- Encloses a robot vacuum's floor roller, lets it float, and leads its dirt to the rear.
- Datum: robot's centre on the floor; x left, y rear, z up.
- Roller: radius 19, x = ±73, axis at y = 12, z = 19. Its idle end's cap has radius 7.5, at x = -82.6 to -74.6.
- Gearcase bolts on at x = 79.8: bearing boss 18.4 mm on the roller's axis, screws at (y, z) = (-15.5, 21) and (19, 48). It carries the left pivot.
- Its motor, 27.7 mm across, lies at y = -14.2, z = 44.9, x = 42 to 79.8.
- Chassis walls at x = ±93.2 to ±95.8: right pivot slot 4.8 wide at y = -26, z = 24; stop slots 6.2 wide at y = 35, with their floor at z = 21.8; the wheel housings close them from above at z = 34.2.
- A guard closes the underside at z = 7, hooking over edges at y = -13 and 39 at z = 8.8.
- A soft sleeve fits a 66 x 18 outlet ending at y = 38.5.
- Suction 5.3 kPa; roller torque up to 0.24 N m.
- 200,000 a year.

One ABS moulding joins hood, outlet, pivot and stops, so the roller, its gearcase and the guard all take their places from the same piece. Suction loads the hood with about 168 x 41 x 0.0053 = 36 N, which a curved 1.8 mm wall carries easily.

The hood follows the roller at a radius of 20.3 mm. That gives the vanes 1.3 mm, and the wall still passes 0.6 mm from the motor.

A flange at z = 7 to 8.8 is the edge that the guard hooks over. The outlet has a bead on its upper half to keep the sleeve on.

The right pivot is a moulded 4.4 mm pin. Two more pins at the rear run in the chassis's slots and end the float both ways. Ears at the left end hold the gearcase's screws, and an 18.8 mm hole clears its bearing boss. At the other end a rib with a round seat holds the roller's cap from above.

The model, in build123d:

```python
"""Roller housing."""

import math
from build123d import *

DRAFT = 0.6  # on every wall along a mould's pull
PLAY = 0.2  # between moulded pieces that move
SMALL, LARGE = 2.2, 2.9  # thread-forming screws
CLEAR = {SMALL: 2.5, LARGE: 3.2}
RIB = 2.6  # root of the chassis's tall walls
WELL_X = (93.2, 136)
ROLLER_Y = 12
ROLLER_R = 19
ROLLER_HALF = 73
HOOD_R, HOOD_WALL, HOOD_Z, HOOD_Y = 20.3, 1.8, 7, (-13, 39)
THROAT, THROAT_Y, THROAT_BEAD = (-33, 33, 22, 40), 38.5, (1.1, 0.5)
FLOAT_Y = -26
FLOAT_Z = 24
FLOAT_PIN = 4.4
FLOAT_STOP_Y = 35
GUARD = (-91.5, 91.5, -16, 43)
GEARBOX_X = 79.8
MOUNT_LUGS = [(-15.5, 21), (19, 48)]
ROLLER_BEARING = (10, 15, 4)


def slope(angle):
    return math.tan(math.radians(angle))


def polar(r, angle, about=(0, 0)):
    return about[0] + r * math.cos(math.radians(angle)), about[1] + r * math.sin(math.radians(angle))


def outline(*corners):
    """A sketch through corners (u, v), or (u, v, radius) where they are rounded."""
    points, runs = [Vector(c[0], c[1]) for c in corners], []
    for k, p in enumerate(points):
        r = corners[k][2] if len(corners[k]) > 2 else 0
        a, b = (points[k - 1] - p).normalized(), (points[(k + 1) % len(points)] - p).normalized()
        half = math.acos(max(-1, min(1, a.dot(b)))) / 2
        runs.append([p + a * (r / math.tan(half)), p + (a + b).normalized() * (r / math.sin(half) - r), p + b * (r / math.tan(half))] if r else [p])
    edges = []
    for run, following in zip(runs, runs[1:] + runs[:1]):
        if len(run) > 1:
            edges.append(Edge.make_three_point_arc(*run))
        if (run[-1] - following[0]).length > 1e-6:
            edges.append(Edge.make_line(run[-1], following[0]))
    face = Face(Wire(edges))
    return face if face.normal_at().Z > 0 else -face


def rect(u0, u1, v0, v1, r=0, grow=0):
    (u0, u1), (v0, v1), r = sorted((u0, u1)), sorted((v0, v1)), max(r + grow, 0) if r else 0
    return outline((u0 - grow, v0 - grow, r), (u1 + grow, v0 - grow, r), (u1 + grow, v1 + grow, r), (u0 - grow, v1 + grow, r))


def disc(r, at=(0, 0)):
    return Face(Wire.make_circle(r, Plane((*at, 0))))


def lobe(a, ra, b, rb):
    """A sketch round two circles and their tangents."""
    way = math.degrees(math.atan2(b[1] - a[1], b[0] - a[0]))
    side = math.degrees(math.acos((ra - rb) / math.dist(a, b)))
    p, q, r, s = polar(ra, way + side, a), polar(ra, way - side, a), polar(rb, way - side, b), polar(rb, way + side, b)
    return Face(Wire([Edge.make_three_point_arc(p, polar(ra, way + 180, a), q), Edge.make_line(q, r), Edge.make_three_point_arc(r, polar(rb, way, b), s), Edge.make_line(s, p)]))


def prism(sketch, z0, z1, draft=DRAFT):
    """A sketch extruded from z0 to z1; it narrows by the draft on its way."""
    solid = Solid.extrude(Pos(0, 0, z0) * sketch.face(), (0, 0, z1 - z0))
    walls = [f for f in solid.faces() if abs(f.normal_at().Z) < 0.5]
    return solid.draft(walls, Plane((0, 0, z0), z_dir=(0, 0, z1 - z0)), draft) if draft else solid


def along_x(sketch, x0, x1, draft=0):
    """A sketch in y and z, extruded from x0 to x1."""
    return Plane.YZ * prism(sketch, x0, x1, draft)


def along_y(sketch, y0, y1, draft=0):
    """A sketch in x and z, extruded from y0 to y1."""
    return Plane.XZ * prism(sketch, -y0, -y1, draft)


def block(x0, x1, y0, y1, z0, z1, draft=0):
    return prism(rect(x0, x1, y0, y1), z0, z1, draft)


ROLLER_AT = (ROLLER_Y, ROLLER_R)
BEARING_BOSS = ROLLER_BEARING[1] + 3.4
CAP_R = 7.5
CAP_X = -ROLLER_HALF - 1.6


def hood(grow):
    """The room in which the roller turns, grown by the wall."""
    r = HOOD_R + grow
    return along_x(outline((ROLLER_Y - r - 0.4, 0), (ROLLER_Y + r + 0.4, 0), (ROLLER_Y + r - 0.3, ROLLER_R + r, r - 0.6), (ROLLER_Y - r + 0.3, ROLLER_R + r, r - 0.6)), GUARD[0], GEARBOX_X)


def ear_thickness(z):
    return 2.3 - (z - HOOD_Z) * slope(DRAFT)


def between_ears():
    return block(GUARD[0] + ear_thickness(0), GEARBOX_X - ear_thickness(0), -60, 60, 0, 60, -DRAFT)


left, right, top = GEARBOX_X, GUARD[0], HOOD_Z + HOOD_WALL
pin = lambda y, x0, x1: along_x(disc(FLOAT_PIN / 2 + 0.03, (y, FLOAT_Z)), x0, x1, DRAFT)
ear = lambda at, root, r: lobe(at, 3, root, r)
with BuildPart() as housing:
    add([hood(HOOD_WALL) & block(-99, 99, -40, 60, HOOD_Z, 60), block(right, left, *HOOD_Y, HOOD_Z, top)])  # hood, and the flange for the guard
    add(along_y(rect(*THROAT, 8, HOOD_WALL + 0.4), ROLLER_Y, THROAT_Y, DRAFT))
    add(along_y(rect(*THROAT, 8, HOOD_WALL + THROAT_BEAD[1]), THROAT_Y - THROAT_BEAD[0], THROAT_Y) & block(-50, 50, 0, 60, sum(THROAT[2:]) / 2, 60))  # bead that keeps the bellows on
    ears = [  # for the pivot, the stops and the gearbox
        along_x(ear((FLOAT_Y, FLOAT_Z), (-6, FLOAT_Z), 5), right, right + 3),
        along_x(outline((ROLLER_Y, top), (HOOD_Y[1], top), (HOOD_Y[1] - 0.4, FLOAT_Z + 3.4, 3), (ROLLER_Y, FLOAT_Z + 3.4)), right, left),
        along_x(ear(MOUNT_LUGS[0], (-6, MOUNT_LUGS[0][1]), 4), left - 3, left),
        along_x(ear(MOUNT_LUGS[1], (MOUNT_LUGS[1][0], 36), 5), left - 3, left)]
    add([solid for e in ears for solid in (e - between_ears()).solids()])
    add([along_x(disc(2.9, (FLOAT_Y, FLOAT_Z)), right, -WELL_X[0]), pin(FLOAT_Y, right, -WELL_X[0] - RIB), pin(FLOAT_STOP_Y + 0.3, right, -WELL_X[0] - RIB), pin(FLOAT_STOP_Y + 0.3, left, WELL_X[0] + RIB)])
    add([hood(0) & block(right + 1.8, left - 1.8, -40, 60, 0, 60, DRAFT), along_y(rect(*THROAT, 8), THROAT_Y + 1, ROLLER_Y + 3, DRAFT)], mode=Mode.SUBTRACT)
    seat = outline((ROLLER_Y - CAP_R - 0.4, 0), (ROLLER_Y + CAP_R + 0.4, 0), (ROLLER_Y + CAP_R, ROLLER_R + CAP_R + 0.05, CAP_R - 0.1), (ROLLER_Y - CAP_R, ROLLER_R + CAP_R + 0.05, CAP_R - 0.1))
    add((block(CAP_X - 7, CAP_X - 4.8, -20, 50, 45, ROLLER_R - 4, DRAFT) & hood(1)) - along_x(seat, -99, 0))  # seat of the roller's end cap
    add([along_x(disc(BEARING_BOSS / 2 + PLAY, ROLLER_AT), left - 4, left + 1), *[along_x(disc(CLEAR[SMALL] / 2, p), left - 3, left + 1) for p in MOUNT_LUGS]], mode=Mode.SUBTRACT)

result = housing.part
```
